- Job: the removable shelf in front of a refrigerated prep table's worktop. It carries the front of a cutting board.
- Datum: top front edge of the worktop, at mid-width. The worktop is 1,830 mm wide, and the two top faces must be level.
- Three 25 mm square tubes support the rear. They reach 45 mm forward at x = -842.5, 78 and 842.5, their tops 1.2 mm below datum.
- A 40 × 15 mm bar, 1,825 mm long, runs underneath, 200 to 240 mm forward, its top also 1.2 mm down.
- Three 20 mm square arms, welded to the back of the bar, slide 245 mm into the tubes; an M5 screw holds each.
- Two 12 mm pegs stand on top at x = ±200, 220 mm forward.
- Board clips fix to each end with 4.2 mm tapping screws, 15 and 50 mm forward and 18 mm down.
- Door hinges below reach x = ±911; the door tops are 40 mm down.
- Load: 300 N at the board's front edge, 305 mm forward.
- Wet, salty food; washed daily. 1,200 a year.

The bar passes the load through its arms to the tubes, so the plate only has to bridge between bar and tubes and stay clean. Their tops lie 1.2 mm down, which sets the sheet at 1.2 mm. I choose 304 stainless for salt and washing.

It is laser cut and folded down at both ends. The folds are only 239.5 mm long, so a short press brake makes this 1,830 mm piece. The end skirts are 36 mm deep: enough for the clip screws at 18 mm, and still 4 mm above the doors. Their inner faces are at x = ±913.8, outside the hinges. From halfway forward the skirts taper to 15 mm at the front edge.

Four 3.2 mm pilot holes take the clip screws. The rear edge stops 0.5 mm short of the worktop, so the plate seats without rubbing. Bar and pegs are welded to plain sheet and need no holes.

The part in FreeCAD (millimetres):

```python
"""Nose plate. The origin is on the floor, 935 mm below the datum; forward is -y."""

import FreeCAD as App
import Part
from FreeCAD import Vector

WIDTH = 1830
TOP_Z = 935
PLATE = 1.2
PILOT = 3.2
NOSE = 240
NOSE_BAR = (40, 15, 2)
TOP_EDGE = 36
HALF = WIDTH / 2
CLIP_Y = (-65, 10)
CLIP_SCREWS = [(y, TOP_Z - TOP_EDGE / 2) for y in (CLIP_Y[0] + 15, CLIP_Y[1] - 25)]


def rounded_block(width, height, front, back, radius):
    """Block standing on the lower rim of the side edges, its two upper long edges rounded."""
    bottom = TOP_Z - TOP_EDGE
    block = Part.makeBox(width, back - front, height, Vector(-width / 2, front, bottom))
    edges = [
        e for e in block.Edges
        if e.CenterOfMass.z > bottom + height - 0.01 and abs(e.CenterOfMass.x) > 1
    ]
    return block.makeFillet(radius, edges)


def top_sheet(front, back):
    """Top with both side edges folded down, bent at an inner radius of one plate thickness."""
    outer = rounded_block(WIDTH, TOP_EDGE, front, back, 2 * PLATE)
    inner = rounded_block(WIDTH - 2 * PLATE, TOP_EDGE - PLATE, front, back, PLATE)
    return outer.cut(inner)


taper = [(-NOSE, TOP_Z - NOSE_BAR[1]), (-NOSE, TOP_Z - TOP_EDGE), (-NOSE / 2, TOP_Z - TOP_EDGE)]
outline = Part.makePolygon([Vector(-HALF, y, z) for y, z in taper + taper[:1]])
wedge = Part.Face(outline).extrude(Vector(WIDTH, 0, 0))
screws = [
    Part.makeCylinder(PILOT / 2, WIDTH + 2 * PLATE, Vector(-HALF - PLATE, y, z), Vector(1, 0, 0))
    for y, z in CLIP_SCREWS
]
nose = top_sheet(-NOSE, -0.5).cut(wedge)
for screw in screws:
    nose = nose.cut(screw)

result = nose.removeSplitter()
Part.show(result)
```
